Rear closure of a small electric motor, 100,000 a year. All depths are from its rear face, which must stay flat because a cover lies on it.

- The stator's end face lies at depth 4: Ø34.5 outside, bore Ø19 JS5. The rotor starts at depth 6.35 and runs with a 0.05 mm gap.
- A bearing with a Ø13 outer ring spans depths 2 to 6 and must slide. Behind it sits a wave washer, Ø12.7 × Ø10, that needs 1.2 mm and pushes with up to 18 N.
- Four M1.6 screws with Ø3 countersunk heads clamp cap and stator from this side, on a 22.3 mm square.
- Winding ends stand 2.6 mm off the stator, between radii 10.3 and 16.3, with 1.9 mm free round each screw axis.
- A lead block, 8 mm wide, leaves radially between two screws at depths 1 to 4. Its lugs, 9.6 mm wide, lie 15.5 to 16.35 mm from the axis, and must be held against an outward pull.

Die-cast A380 gives the hollow, the bosses and the lead notch in one shot. Turning then adds the two fits that keep the rotor off the stator.

The hub ends in a Ø19 spigot that enters the bore by 1.5 mm and stops 0.85 mm before the rotor. The Ø13 pocket inside it is cut in the same chucking. Its floor lies at depth 0.8, which leaves the washer its 1.2 mm. The floor's opening is 9 mm, smaller than the washer's bore, so the washer has a full seat.

Each screw goes through a boss that reaches the stator, so clamping does not bend the 1 mm floor. The countersinks are 3.7 mm wide and put the heads 0.1 mm below the face.

The notch is 8.3 mm wide through the rim but 10.6 mm behind it. The shoulders between the two widths hold the block's lugs when someone pulls the leads.

The model, in FreeCAD:

```python
"""Rear cap."""

import math

import FreeCAD as App
import Part
from FreeCAD import Vector

CAP_D, CAP_L = 36.5, 4
BLOCK_W, BLOCK_L, BLOCK_TOP = 8, 3, CAP_D / 2 + 1
OUTER_DRAFT = 1  # on the rim and the notch
INNER_DRAFT = 3
CAP_FLOOR, RIM_BORE, CAST_FILLET = 1, 33.7, 0.5  # hollow for the coil ends
HUB_D, OPENING_D = 19.6, 9  # bearing hub and the opening in its floor
REAR_SPIGOT_L = 1.5
SPIGOT_RELIEF = 0.3
LEAD_IN, CORNER_R = 0.3, 0.2
REAR_POCKET_FLOOR = 0.8  # the bearing's outer ring slides in an H6 pocket
NOTCH_PLAY, SCAR_ROOM = 0.15, 0.5  # round the lead block, and beside its lugs for the gate's scar
SCREW_SQUARE = 22.3
SCREW_HOLE = 1.8
HEAD_D, HEAD_RIM, HEAD_SINK = 3, 0.25, 0.1  # DIN 965 heads, countersunk in the rear cap's floor
BOSS_D = 3.2  # at the stator; draft adds 0.16 a side at the floor, still within the 1.9 free round each screw axis
COUNTERSINK_D = HEAD_D + 2 * (HEAD_RIM + HEAD_SINK)
SCREW_R = SCREW_SQUARE / math.sqrt(2)
BORE = 19
POLES = 8
POLE_PITCH = 360 / POLES
PHASES = "ABBAABBA"  # the stator's poles by phase; a screw passes between each two unlike neighbours
BLOCK_IN = 15.5
BARB_W = 9.6
BARB_OUT = 16.35
BEARING_D = 13


def tan(angle):
    return math.tan(math.radians(angle))


def turned(u, v, angle):
    """The point u along and v across the ray at that angle."""
    c, s = math.cos(math.radians(angle)), math.sin(math.radians(angle))
    return u * c - v * s, u * s + v * c


def polar(r, angle):
    return turned(r, 0, angle)


def pole_angle(k):
    return (k + 0.5) * POLE_PITCH


def has_screw(k):
    """Whether the slot after pole k lies between unlike poles."""
    return PHASES[k] != PHASES[(k + 1) % POLES]


SCREWS = [polar(SCREW_R, pole_angle(k + 0.5)) for k in range(POLES) if has_screw(k)]


def outline(corners):
    """A face in the XZ plane through corners (x, z) or (x, z, radius)."""
    points = [Vector(c[0], 0, c[1]) for c in corners]
    edges, ends = [], []
    for i, corner in enumerate(corners):
        p = points[i]
        if len(corner) == 2:
            ends.append((p, p))
            continue
        radius = corner[2]
        back = (points[i - 1] - p).normalize()
        ahead = (points[(i + 1) % len(points)] - p).normalize()
        half = back.getAngle(ahead) / 2
        setback = radius / math.tan(half)
        start, end = p + back * setback, p + ahead * setback
        middle = p + (back + ahead).normalize() * (radius / math.sin(half) - radius)
        edges.append(Part.Arc(start, middle, end).toShape())
        ends.append((start, end))
    for a, b in zip(ends, ends[1:] + ends[:1]):
        edges.append(Part.LineSegment(a[1], b[0]).toShape())
    return Part.Face(Part.Wire(Part.sortEdges(edges)[0]))


SPIGOT_D, POCKET_D = BORE, BEARING_D


def cap_section(pocket_floor, spigot_l, nose):
    """Half a section (r, z) of a cap; nose runs from the opening to the outer face."""
    lean, hub_end = tan(INNER_DRAFT), CAP_L + spigot_l
    rim = [(CAP_D / 2, 0), (CAP_D / 2 - CAP_L * tan(OUTER_DRAFT), CAP_L), (RIM_BORE / 2, CAP_L),
           (RIM_BORE / 2 - (CAP_L - CAP_FLOOR) * lean, CAP_FLOOR, CAST_FILLET)]
    hub_r = lambda z: HUB_D / 2 + (hub_end - z) * lean
    step = CAP_L - SPIGOT_RELIEF
    hub = [(hub_r(CAP_FLOOR), CAP_FLOOR, CAST_FILLET),
           (hub_r(step), step), (SPIGOT_D / 2, step, CORNER_R), (SPIGOT_D / 2, hub_end - LEAD_IN), (SPIGOT_D / 2 - LEAD_IN, hub_end),
           (POCKET_D / 2 + LEAD_IN, hub_end), (POCKET_D / 2, hub_end - LEAD_IN), (POCKET_D / 2, pocket_floor, CORNER_R), (OPENING_D / 2, pocket_floor)]
    return outline(nose + rim + hub)


def screw_boss():
    """A boss from the cap's floor to the stack."""
    height = CAP_L - CAP_FLOOR
    return Part.makeCone(BOSS_D / 2 + height * tan(INNER_DRAFT), BOSS_D / 2, height, Vector(0, 0, CAP_FLOOR))


def notch_wire(z, grow):
    """The notch's outline at height z, grown by that much all round."""
    block_x = BLOCK_W / 2 + NOTCH_PLAY + grow
    lug_x = BARB_W / 2 + SCAR_ROOM + grow
    y_in = BLOCK_IN - NOTCH_PLAY - grow
    y_lug = BARB_OUT + NOTCH_PLAY + grow
    y_out = BLOCK_TOP - NOTCH_PLAY + grow
    corners = [(-lug_x, y_in), (lug_x, y_in), (lug_x, y_lug), (block_x, y_lug),
               (block_x, y_out), (-block_x, y_out), (-block_x, y_lug), (-lug_x, y_lug)]
    return Part.makePolygon([Vector(x, y, z) for x, y in corners + corners[:1]])


section = cap_section(REAR_POCKET_FLOOR, REAR_SPIGOT_L, [(OPENING_D / 2 + REAR_POCKET_FLOOR * tan(INNER_DRAFT), 0)])
boss = screw_boss()
cap = section.revolve(Vector(0, 0, 0), Vector(0, 0, 1), 360)
cap = cap.multiFuse([boss.translated(Vector(x, y, 0)) for x, y in SCREWS]).removeSplitter()

# notch for the lead block and its lugs
notch_z = CAP_L - BLOCK_L
notch = Part.makeLoft([notch_wire(notch_z, 0), notch_wire(notch_z + CAP_L, CAP_L * tan(OUTER_DRAFT))], True, True)
cap = cap.cut(notch).removeSplitter()

for x, y in SCREWS:
    cap = cap.cut(Part.makeCone(COUNTERSINK_D / 2, 0, COUNTERSINK_D / 2, Vector(x, y, 0)))
    cap = cap.cut(Part.makeCylinder(SCREW_HOLE / 2, CAP_L + 1, Vector(x, y, 0)))

result = cap.removeSplitter()
Part.show(result)
```
